This is the middle housing of a 9 kW electric motor. It holds the stator core, joins two end brackets and sheds heat. Datum: motor axis and the housing's front end.

- Core: steel, 164.3 mm diameter, 160 long, front face at 25, entered from the rear. Its windings stay within 156 diameter.
- The core may not turn under 85.8 N m at 110 °C.
- Brackets: 190 apart, each with four flat arms 116 wide, 176 across. Spigots 4 high, 163.99 diameter in front and 167.99 at the rear, each with a 1.5 mm O-ring at its root.
- Four M8 screws per end at (81, 47) and quarter turns, entering 15 mm.
- M12 screws pass at (±70.7, ±70.7); keep 24 mm diameter clear.
- About 400 W to lose in still air.
- Our boring bar reaches 150 mm.
- 6,000 a year.

The outside is the same from end to end, so I extrude it in 6063-T6 and saw it to 190 mm. It follows the brackets' arms, with R14 corners that leave the M12 screws free. Grooves above and below, and two channels on each side, add cooling surface and stop at a 176 mm round, so the wall behind them stays whole. The frame alone still can't lose 400 W: at 110 °C its 0.17 m² gives some 140 W to still air at 40 °C, at 12 W/m²K. More grooves don't cure that: 400 W takes 0.48 m², nearly three times as much, and within the brackets' 176 mm there is no room for it. The other 260 W must leave through the brackets and the machine they are bolted to, and the brief doesn't say what that mount can take. So this need stays open, and the lead engineer has to choose: a mount that takes 260 W with the frame at no more than 110 °C, a fan that lifts the 12 W/m²K to 34, which is no longer still air, or a lower rating.

The bore is 164 mm. At 170 °C it opens by 0.57 mm and the core drops in. At 110 °C 0.13 mm of the fit remains, a pressure of up to 4 MPa; even half of it holds some 1,200 N m at 0.1 friction. A 161 mm shoulder stops the core at 25 mm and clears the windings. The bar cuts 150 mm from the rear; the last 15 mm before the shoulder are relieved to 165.

The 168 mm rear mouth lets the core pass. Both mouths have a recess for the O-ring and are finished after shrinking, which swells the frame. The M8 threads are 21 mm deep.

The part in build123d (millimetres):

```python
"""Frame. Its two mouths are finished true to the stator's bore after the core is shrunk in."""

import math
from functools import cache
from build123d import *

FLANGE = 176
HALF = FLANGE / 2
ARM = 58  # half the width of the frame's four flat arms
RELIEF_R = 14
EDGE_R = 1.5
FRAME_EDGE = 1
FRAME_AT = 25
REAR_AT = 215
FRAME_L = REAR_AT - FRAME_AT
CHANNEL = (30, 41)  # side channels, from the middle
GROOVE_W, GROOVE_FIRST, GROOVE_PITCH, GROOVES = 4.5, 13, 8.5, 4  # underside like the top
LEAD_IN = 0.5
TIE = (81, 47)  # one of four M8 at each end, a quarter turn apart
TIE_D = 8
TIE_THREAD = 21
TIE_DRILLED = 25
FRAME_BORE = 164
SHOULDER_BORE, REAR_MOUTH, MOUTH_DEEP = 161, 168, 4.5  # the core's stop in front, and the wider mouth that takes the rear spigot
RELIEF_BORE, SEAT_L = 165, 150  # the core's seat is one pass from the rear, as deep as the boring bar reaches; before it the frame is relieved
GLAND_W = 2
GLAND_DEEP = 1.15
STACK_AT = 50


def slope(degrees):
    return math.tan(math.radians(degrees))


def turned(point, degrees):
    v = Vector(point).rotate(Axis.Z, degrees)
    return v.X, v.Y


def ring_of(point, count):
    return [turned(point, 360 * k / count) for k in range(count)]


def outline(points, plane=Plane.XY):
    """A face through the points; a third number rounds that corner."""
    with BuildSketch(plane) as sketch:
        Polygon(*[p[:2] for p in points], align=None)
        for p in points:
            if len(p) > 2:
                fillet(sketch.vertices().sort_by_distance((*p[:2], 0))[0], p[2])
    face = sketch.sketch.face()
    return face if face.normal_at().dot(plane.z_dir) > 0 else -face


def section(points):
    """Half a section through the axis, as (radius, z)."""
    return outline(points, Plane.XZ)


def blind_hole(d, thread, drilled, core):
    """A tapped hole from z = 0 downward: thread at its major diameter, then the tap drill and its point."""
    with BuildPart() as hole:
        point = drilled + core / 2 * slope(20)
        revolve(section([(0, 0), (d / 2, 0), (d / 2, -thread), (core / 2, -thread), (core / 2, -drilled), (0, -point)]), Axis.Z)
    return hole.part


TIES = ring_of(TIE, 4)


def cross_points():
    """The frame's outline: four flat arms, and between them a relief for each mounting screw."""
    quarter = [(HALF, ARM, EDGE_R), (ARM, ARM, RELIEF_R), (ARM, HALF, EDGE_R)]
    return [(*turned(p[:2], 90 * k), p[2]) for k in range(4) for p in quarter]


@cache
def frame_profile():
    """The extruded section: the channels and grooves go down to a round tube."""
    with BuildSketch() as cuts:
        middles = [way * (GROOVE_FIRST + k * GROOVE_PITCH) for k in range(GROOVES) for way in (1, -1)]
        with Locations(*[(x, 0) for x in middles]):
            Rectangle(GROOVE_W, FLANGE + 2)
        with Locations((0, sum(CHANNEL) / 2), (0, -sum(CHANNEL) / 2)):
            Rectangle(FLANGE + 2, CHANNEL[1] - CHANNEL[0])
        Circle(HALF, mode=Mode.SUBTRACT)
    with BuildSketch() as profile:
        add(outline(cross_points()))
        add(cuts.sketch, mode=Mode.SUBTRACT)
        fillet([v for v in profile.vertices() if min(abs(abs(v.Y) - y) for y in CHANNEL) < 0.01 and abs(v.X) > ARM], 1)
    return profile.sketch.face()


def frame_mouth(d):
    """Radius and depth: the O-ring's gland, a lead-in, and the seat of a spigot."""
    r, g, c = d / 2, GLAND_DEEP, 0.3
    return [(r + GLAND_W, 0), (r + GLAND_W, g), (r + c, g), (r, g + c), (r, MOUTH_DEEP)]


r, stop, relief, shoulder = FRAME_BORE / 2, SHOULDER_BORE / 2, RELIEF_BORE / 2, STACK_AT - FRAME_AT
with BuildPart() as part:
    extrude(outline(cross_points()), FRAME_L)
    chamfer(part.faces().sort_by(Axis.Z)[0].edges(), FRAME_EDGE)
    extrude(frame_profile(), FRAME_L, dir=(0, 0, 1), mode=Mode.INTERSECT)
    rear = [(x, FRAME_L - z) for x, z in (*frame_mouth(REAR_MOUTH), (r + LEAD_IN, MOUTH_DEEP), (r, MOUTH_DEEP + 2 * LEAD_IN), (r, SEAT_L), (relief, SEAT_L))]
    revolve(section([(0, 0), *frame_mouth(FRAME_BORE), (stop, MOUTH_DEEP), (stop, shoulder), (relief, shoulder), *rear[::-1], (0, FRAME_L)]), Axis.Z, mode=Mode.SUBTRACT)
    with Locations(*[Pos(x, y, FRAME_L) for x, y in TIES], *[Pos(x, y) * Rot(180, 0, 0) for x, y in TIES]):
        add(blind_hole(TIE_D, TIE_THREAD, TIE_DRILLED, 6.8), mode=Mode.SUBTRACT)

result = part.part
```
